Job: carry push and pull from a servo's crank to the lug that swings a robot arm forward and back.

- Two parallel pivots, 57 mm apart, each in a 608 bearing (8 × 22 × 7 mm).
- Both inner rings stand on 12 mm bosses, 0.5 mm high, in one plane. Crank and lug lie behind that plane.
- On the rings' other side bear M8 countersunk heads: 90° cones, 8 mm across at the ring and 17.9 at the top, 5 mm high.
- From the bosses' plane there is 19.5 mm of free depth.
- The bearings must not leave the link even if a press fit relaxes.
- Load: 490 N along the line of the pivots, at servo stall.
- Used indoors at up to 30 °C. Yearly need: 60.

The load is push and pull with only a little bending, so a flat bar with two eyes is enough. It is solid PLA, printed flat, which keeps the pull within the layers.

The eyes are 28 mm across. Round the 21.94 mm milled seats that leaves 3 mm of wall, and the two walls of an eye see 490 / (2 × 3 × 7) = 12 MPa, without counting the lip. The web is 16 mm wide and 11 thick, at 2.9 MPa after its chamfers. The bearings' middle plane lies 1.9 mm off the web's centroid, so the load also bends the web: 490 × 1.9 = 930 N mm on a section modulus of 309 mm³ adds 3 MPa. That makes 5.9 MPa, still low for PLA, which breaks at about 50.

The thickness is 7 mm of bearing plus a 4 mm lip on the heads' side. The lip's bore is 13.4 mm and opens as a cone set 1 mm from the screw's head along the axis. The head sinks 0.3 mm into the ring's chamfer, which leaves 0.7 mm, or 0.5 square to the cone. The bearing can't pass the lip, and the lip can't pass the head, so the link is captive both ways. The heads sink into the link and stand only 0.7 mm proud, which saves depth.

The model, in CadQuery:

```python
"""Swing link. Each eye's lip lies between its bearing and the pivot's sunk head, so that it is captive both ways.

The bosses' plane is z = 11, and the screws' heads lie toward -z.
"""

import math
import cadquery as cq

RACE = 22
WIDE = 7
THROAT = {5: 8.4, 8: 13.4}  # by thread: the bore of a lip that clears the inner ring, and that the pivot's head can't pass
KEEPER_PLAY = 1  # between that lip and the head, which sinks 0.3 into the ring's chamfer
SEAT = RACE - 0.06
LEAD_IN = 0.5
SWING_LINK = 57
SWING_LINK_T = 11
EYE_R = 14
BAR_R = 8  # half the bar's width


def keeper(d, high):
    """The bore of a lip above a bearing's face: a countersink that runs clear of the pivot's head, and stops on it if the seat lets go."""
    r, clear = THROAT[d] / 2, d / 2 + KEEPER_PLAY
    return (
        cq.Workplane("XZ")
        .polyline([(0, 0), (clear + high, 0), (r, high - (r - clear)), (r, high), (0, high)])
        .close()
        .revolve(360, (0, 0, 0), (0, 1, 0))
    )


lip = SWING_LINK_T - WIDE
neck = math.sqrt(EYE_R**2 - BAR_R**2)  # from an eye's centre to where the bar meets its rim

link = (
    cq.Workplane("XY")
    .moveTo(neck, BAR_R)
    .threePointArc((-EYE_R, 0), (neck, -BAR_R))
    .lineTo(SWING_LINK - neck, -BAR_R)
    .threePointArc((SWING_LINK + EYE_R, 0), (SWING_LINK - neck, BAR_R))
    .close()
    .extrude(SWING_LINK_T)
)
link = link.faces("<Z").edges().chamfer(2)
link = link.faces(">Z").edges().chamfer(0.6)

# the bearings' seats, with a lead-in
link = (
    link.copyWorkplane(cq.Workplane("XY", origin=(0, 0, SWING_LINK_T)))
    .pushPoints([(0, 0), (SWING_LINK, 0)])
    .circle(SEAT / 2)
    .cutBlind(-WIDE)
)
link = link.faces(">Z").edges(cq.selectors.RadiusNthSelector(0)).chamfer(LEAD_IN)

for x in (0, SWING_LINK):
    link = link.cut(keeper(8, lip).translate((x, 0, 0)))

result = link
```
